Between a gearmotor and a driven wheel, a fixed housing must carry the wheel's shaft so that the gearbox feels torque only. Zero is the outer face of the axle's end plate. The gearhead's 50 mm pilot stands 3 mm proud of it, and four M5 screws on a 70 mm circle reach through to the gearhead. A 25 mm coupling turns inside up to 50 mm. The shaft's two 17 × 35 × 10 bearings sit at 54 to 64 and 104 to 114 mm, and the turning hub widens at 116 mm. The wheel's middle is at 117 mm, its tread radius 142 mm. Bumps load it with 390 N upward while the tread takes 310 N sideways. It works in spray. Make 240 a year.

Everything here shares one axis, so I turn the housing from 6061-T6 bar and drill four 5.5 mm holes afterwards. A recess of 50.05 mm, 4 mm deep, centres it on the gearhead's pilot.

Both bearing seats are 34.98 mm. The 31 mm bore between them leaves a shoulder for each outer ring. The inner bearing enters from the flange end through a 36 mm bore, which also clears the coupling by 5.5 mm all round. The outer one enters from the wheel's end.

The tube is 44 mm outside, so 4.5 mm of metal surrounds each bearing. The worst section lies at the flange, 14 mm out: 390 × 103 plus 310 × 142 gives 84 N m on 4,615 mm³, or 18 MPa. The flange is 82 mm across and 8 mm thick. A cone from 56 to 44 mm eases the step into the tube and leaves room for the screws' heads.

The model, in FreeCAD:

```python
"""Drive housing. Centred on the gearhead's pilot; seats for two 6003 bearings."""

import math
import FreeCAD as App
import Part
from FreeCAD import Vector

CLEAR = {3: 3.4, 4: 4.5, 5: 5.5, 6: 6.6, 8: 9, 10: 11}
SEAT = {28: 27.98, 35: 34.98, 37: 36.98}  # N7 bores for outer rings
BEARING_SPAN = 40
GEARHEAD_PCD = 70
HOUSING_L = 114


def polar(r, angle):
    return r * math.cos(math.radians(angle)), r * math.sin(math.radians(angle))


def circle_of(d, count, start=0):
    return [polar(d / 2, start + 360 * k / count) for k in range(count)]


def turned(*points, edge=0.5):
    """Half section through corners (diameter, z), listed anticlockwise; square outside corners get a lead-in chamfer."""
    spots, outline = [Vector(d / 2, 0, z) for d, z in points], []
    for a, b, c in zip(spots[-1:] + spots, spots, spots[1:] + spots[:1]):
        u, v = (b - a).normalize(), (c - b).normalize()
        broken = edge and b.x > 0 and v.cross(u).y > 0.99 and min((b - a).Length, (c - b).Length) > 2.5 * edge
        outline += [b - u * edge, b + v * edge] if broken else [b]
    return Part.Face(Part.makePolygon(outline + outline[:1]))


INNER_BEARING = HOUSING_L - 20 - BEARING_SPAN

section = turned((50.05, 0), (82, 0), (82, 8), (56, 8), (44, 14), (44, HOUSING_L), (SEAT[35], HOUSING_L), (SEAT[35], HOUSING_L - 10), (31, HOUSING_L - 10),
                 (31, INNER_BEARING + 10), (SEAT[35], INNER_BEARING + 10), (SEAT[35], INNER_BEARING - 2), (36, INNER_BEARING - 3), (36, 4), (50.05, 4))
p = section.revolve(Vector(0, 0, 0), Vector(0, 0, 1), 360)
holes = [Part.makeCylinder(CLEAR[5] / 2, HOUSING_L, Vector(x, y, 0)) for x, y in circle_of(GEARHEAD_PCD, 4, 45)]

result = p.cut(holes)
Part.show(result)
```
